The last block in a row of gas-carrying blocks turns the nitrogen or argon upward into an outlet flange. It also anchors the rods that pull the row together.

Take the outlet port's axis, at the underside, as datum.

- Outlet flange: seats 12.7 mm up, with a 4.6 mm port on the axis. Two M4 screws, 10.9 mm to front and rear, reach 6.3 mm down.
- Bracket: two M4 screws from below, in line with those.
- Previous block: its end face, 28.6 mm wide and 12.7 mm high, meets this one 6.5 mm to the left. Gas crosses 7 mm up.
- Two M3 tie rods, 6.3 mm to front and rear and 6.35 mm up, end here. Each reaches 6.5 mm past the joint and pulls with 1.7 kN. They are tightened from the far end.
- Both gas joints: metal C-seal 7.2 mm across, 1.6 mm high, squeezed 0.4 mm; facing recess 7.4 × 0.6 mm.
- Up to 10.3 bar gauge, -10 to 60 °C, helium-tight.
- Quantity: 1,000 a year, with no casting tool.

This block closes the row, so gas and tie rods both come in from the left and nothing passes out at the right.

The gas path is two drilled holes: 4.5 mm from the left face and 4.6 mm from the top, meeting under the outlet. The right face stays solid, so there is no drilled end to plug or weld. A recess of 7.4 × 0.6 mm at each mouth leaves the 1.6 mm seal 1.2 mm of height, which sets its squeeze.

The rods screw into M3 threads 8 mm deep. They need 6.5 mm, so they don't run out of thread before the row is tight. Each rod hole lies between the upright port and an M4 hole, with 2.5 mm of steel on one side and 1.1 mm on the other.

The two M4 holes are tapped through. The flange's screws take 6.3 mm and leave 6.4 mm for the bracket.

I mill the block from 316L bar, 18.5 mm long, and electropolish it. Bar gives sound metal round the passages without a casting tool.

CAD program (FreeCAD, mm):

```python
"""End block."""

import math

import FreeCAD as App
import Part
from FreeCAD import Vector

DOWN = Vector(0, 0, -1)
RIGHT = Vector(1, 0, 0)
COARSE = {2: 0.4, 3: 0.5, 4: 0.7}
DRILL_POINT, TAP_RUNOUT = 140, 3  # degrees; pitches drilled beyond a thread
EDGE = 0.3
WIDTH = 28.6
BOLT_SQUARE = 21.8
PORT_D = 4.6
RUN_D = 4.5
LAND_D = 7.4
LAND_DEPTH = 0.6
SIDES = (-BOLT_SQUARE / 2, BOLT_SQUARE / 2)  # each bolt hole holds an M4 socket screw
MFC_L, MFC_PORTS = 105, 92  # length and port spacing of the row's mass flow controller; they set the port's distance from the joint
PORT_INSET = (MFC_L - MFC_PORTS) / 2
BLOCK_H = 12.7
SHORT_L = 18.5
RUN_Z = 7
TIE_Y = 6.3
TIE_Z = BLOCK_H / 2
TIE_TAP = 8


# Each hole is (at, way, d, depth, kind), its kind being drill, land (milled) or tap
def port(at, way, depth, d=PORT_D, land=LAND_D):
    """A gas passage with the counterbore of its C-seal."""
    return [(at, way, d, depth, "drill"), (at, way, land, LAND_DEPTH, "land")]


def ties(x, way, d, depth, kind):
    return [(Vector(x, y, TIE_Z), way, d, depth, kind) for y in (-TIE_Y, TIE_Y)]


SHORT_HOLES = (
    [(Vector(0, y, BLOCK_H), DOWN, 4, BLOCK_H, "tap") for y in SIDES]
    + port(Vector(0, 0, BLOCK_H), DOWN, BLOCK_H - RUN_Z + PORT_D / 2)
    + port(Vector(-PORT_INSET, 0, RUN_Z), RIGHT, PORT_INSET, RUN_D)
)
END_BLOCK_HOLES = SHORT_HOLES + ties(-PORT_INSET, RIGHT, 3, TIE_TAP, "tap")


def drill(body, holes):
    for at, way, d, depth, kind in holes:
        tools = [Part.makeCylinder(d / 2, depth, at, way)]
        if kind == "tap":
            d, depth = d - COARSE[d], depth + TAP_RUNOUT * COARSE[d]
            tools.append(Part.makeCylinder(d / 2, depth, at, way))
        if kind in ("drill", "tap"):
            point = d / 2 / math.tan(math.radians(DRILL_POINT / 2))
            tools.append(Part.makeCone(d / 2, 0, point, at + way * depth, way))
        for tool in tools:
            body = body.cut(tool)
    return body


block = Part.makeBox(SHORT_L, WIDTH, BLOCK_H, Vector(-PORT_INSET, -WIDTH / 2, 0))
block = block.makeChamfer(EDGE, [e for e in block.Edges if e.BoundBox.ZLength > BLOCK_H / 2])

result = drill(block, END_BLOCK_HOLES).removeSplitter()
Part.show(result)
```
